Inside a switch box this part ties the insulating switch base to the ceiling and carries the pivots of the spring mechanism. Measure x outward from the centre plane, y from the line end, z up from the base's top face.

- Base: edge at x 139; M5 holes at x 131, y 33, 300 and 352.
- Ceiling: at z 68.5, with M6 studs at x 159, y 62, 190 and 326.
- Rotor pivot: y 105, z -39. Rocker pivot: y 261.8, z -27. Both are 5 mm studs pointing inward from a face at x 145.5.
- The rocker swings against that face. It carries an 18 mm post, 100 mm from its pivot, that reaches outward past x 160 to a spring. The post swings from 30° above to 10° below the horizontal, on the line-end side, and has to be stopped at both ends.

The spring pulls 220 N at rest, up to 440 N in the throw. The side wall is at x 190. 1,500 a year.

One plate can hold both pivots, so their distance comes from a single laser cut and not from assembly. It is 2.5 mm S355, folded and zinc plated, and stands at x 145.5, just outside the base's edge.

Three tabs fold outward at the top for the ceiling studs, and three feet fold inward over the base. All six fixings are then plain holes in flat flanges. A 24 mm strip joins them, with round lobes down to the two pivots.

The post must pass through the plate, so the plate has an arc slot of 100 mm radius. It is 19 mm wide, leaving 0.5 mm on each side of the post, and its ends are the rocker's stops; no separate stops are needed. At rest the spring line passes 36.4 mm from the rocker's pivot: 220 x 36.4 = 8.0 N m, or 80 N on the slot's end. The throw strikes harder, so the plate is widened around the slot.

The model, in FreeCAD:

```python
"""Left rail. Here the base's top face is at z 135, not 0, and the finished part is mirrored to negative x."""

import FreeCAD as App
import Part
from FreeCAD import Vector
from math import copysign, cos, radians, sin, tan

SKIN = 1.5
BRACKET = 2.5
COPPER = 4
CLEAR5 = 5.5
CLEAR6 = 6.6
TOP = 205
CEILING = TOP - SKIN
AXIS_Z = 133
BAIL = (120, AXIS_Z)
POST_D = 18
BASE_TOP = 135
SEAT_Z = 125
JAW_REACH = 25
ROTOR = (105, SEAT_Z - COPPER - JAW_REACH)
RAIL_X, STUD_X, FOOT_X = 145.5, 159, 131
STUD_YS, FOOT_YS = (62, 190, 326), (33, 300, 352)
TOGGLE_ANGLE = -10
ROCKER_AT = 144
ROCKER_ARM = 100
ROCKER_WIDE = 26
ROCKER_SWING = 40


def polar(radius, angle, centre=(0, 0)):
    return centre[0] + radius * cos(radians(angle)), centre[1] + radius * sin(radians(angle))


ROCKER, ROCKER_ANGLE = polar(ROCKER_AT, TOGGLE_ANGLE, BAIL), TOGGLE_ANGLE + 180 + ROCKER_SWING / 2


def front(y):
    return App.Placement(Vector(0, y, 0), App.Rotation(Vector(1, 0, 0), 90))


def side(x):
    return App.Placement(Vector(x, 0, 0), App.Rotation(Vector(1, 1, 1), 120))


def outline(*corners):
    """A polygon; a corner is (u, v) or (u, v, radius)."""
    points = [Vector(corner[0], corner[1], 0) for corner in corners]
    bends = []
    for i, corner in enumerate(corners):
        p = points[i]
        if len(corner) == 2:
            bends.append((p, p, p))
            continue
        radius = corner[2]
        a = (points[i - 1] - p).normalize()
        b = (points[(i + 1) % len(points)] - p).normalize()
        half = a.getAngle(b) / 2
        start, end = p + a * (radius / tan(half)), p + b * (radius / tan(half))
        middle = p + (a + b).normalize() * (radius / sin(half) - radius)
        bends.append((start, middle, end))
    edges = []
    for i, (start, middle, end) in enumerate(bends):
        edges.append(Part.LineSegment(bends[i - 1][2], start).toShape())
        if len(corners[i]) == 3:
            edges.append(Part.Arc(start, middle, end).toShape())
    return Part.Face(Part.Wire(edges))


def plate(plane, thick, face):
    solid = face.extrude(Vector(0, 0, thick))
    solid.Placement = plane
    return solid


def arm(a, b, wide):
    """A round-ended bar."""
    a, b = Vector(a[0], a[1], 0), Vector(b[0], b[1], 0)
    along = (b - a).normalize() * (wide / 2)
    across = Vector(-along.y, along.x, 0)
    return Part.Face(Part.Wire([
        Part.Arc(a + across, a - along, a - across).toShape(),
        Part.LineSegment(a - across, b - across).toShape(),
        Part.Arc(b - across, b + along, b + across).toShape(),
        Part.LineSegment(b + across, a + across).toShape(),
    ]))


def bow(centre, radius, start, sweep, wide):
    """The same along an arc."""
    def at(r, angle, middle=centre):
        u, v = polar(r, angle, middle)
        return Vector(u, v, 0)

    inner, outer = radius - wide / 2, radius + wide / 2
    half, stop, turn = start + sweep / 2, start + sweep, copysign(90, sweep)
    first = at(wide / 2, start - turn, polar(radius, start, centre))
    last = at(wide / 2, stop + turn, polar(radius, stop, centre))
    return Part.Face(Part.Wire([
        Part.Arc(at(inner, start), at(inner, half), at(inner, stop)).toShape(),
        Part.Arc(at(inner, stop), last, at(outer, stop)).toShape(),
        Part.Arc(at(outer, stop), at(outer, half), at(outer, start)).toShape(),
        Part.Arc(at(outer, start), first, at(inner, start)).toShape(),
    ]))


out, edge = RAIL_X + BRACKET, BASE_TOP - 6

rail = Part.makeBox(BRACKET, FOOT_YS[-1] - FOOT_YS[0] + 18, 24, Vector(RAIL_X, FOOT_YS[0] - 9, edge - 24))
parts = [plate(side(RAIL_X), BRACKET, face) for face in (
    arm(ROTOR, (ROTOR[0], 110), 36),
    outline((142, 68, 10), (195, 68, 10), (229, 105), (229, edge), (204, 180), (164, 180, 10), (142, edge)),
    arm(ROCKER, (ROCKER[0], 112), ROCKER_WIDE),
)]

# bends have an inner radius of one thickness
for y in STUD_YS:
    low = 180 if y == STUD_YS[1] else edge
    parts.append(plate(front(y + 14), 28, outline(
        (STUD_X + 9, CEILING), (RAIL_X, CEILING, 2 * BRACKET), (RAIL_X, low),
        (out, low), (out, CEILING - BRACKET, BRACKET), (STUD_X + 9, CEILING - BRACKET))))
for y in FOOT_YS:
    parts.append(plate(front(y + 9), 18, outline(
        (out, edge), (out, BASE_TOP + BRACKET, 2 * BRACKET), (FOOT_X - 8, BASE_TOP + BRACKET),
        (FOOT_X - 8, BASE_TOP), (RAIL_X, BASE_TOP, BRACKET), (RAIL_X, edge))))
rail = rail.multiFuse(parts).removeSplitter()

slot = bow(ROCKER, ROCKER_ARM, ROCKER_ANGLE - 0.25, 0.5 - ROCKER_SWING, POST_D + 1)  # its ends stop the rocker
rail = rail.cut(plate(side(RAIL_X - 1), BRACKET + 2, slot))

holes = [Part.makeCylinder(CLEAR6 / 2, 12, Vector(STUD_X, y, CEILING - 6)) for y in STUD_YS]
holes += [Part.makeCylinder(CLEAR5 / 2, 12, Vector(FOOT_X, y, BASE_TOP - 6)) for y in FOOT_YS]
holes += [Part.makeCylinder(5 / 2, 12, Vector(out - 6, y, z), Vector(1, 0, 0)) for y, z in (ROTOR, ROCKER)]
rail = rail.cut(holes).removeSplitter()

result = rail.mirror(Vector(0, 0, 0), Vector(1, 0, 0))
Part.show(result)
```
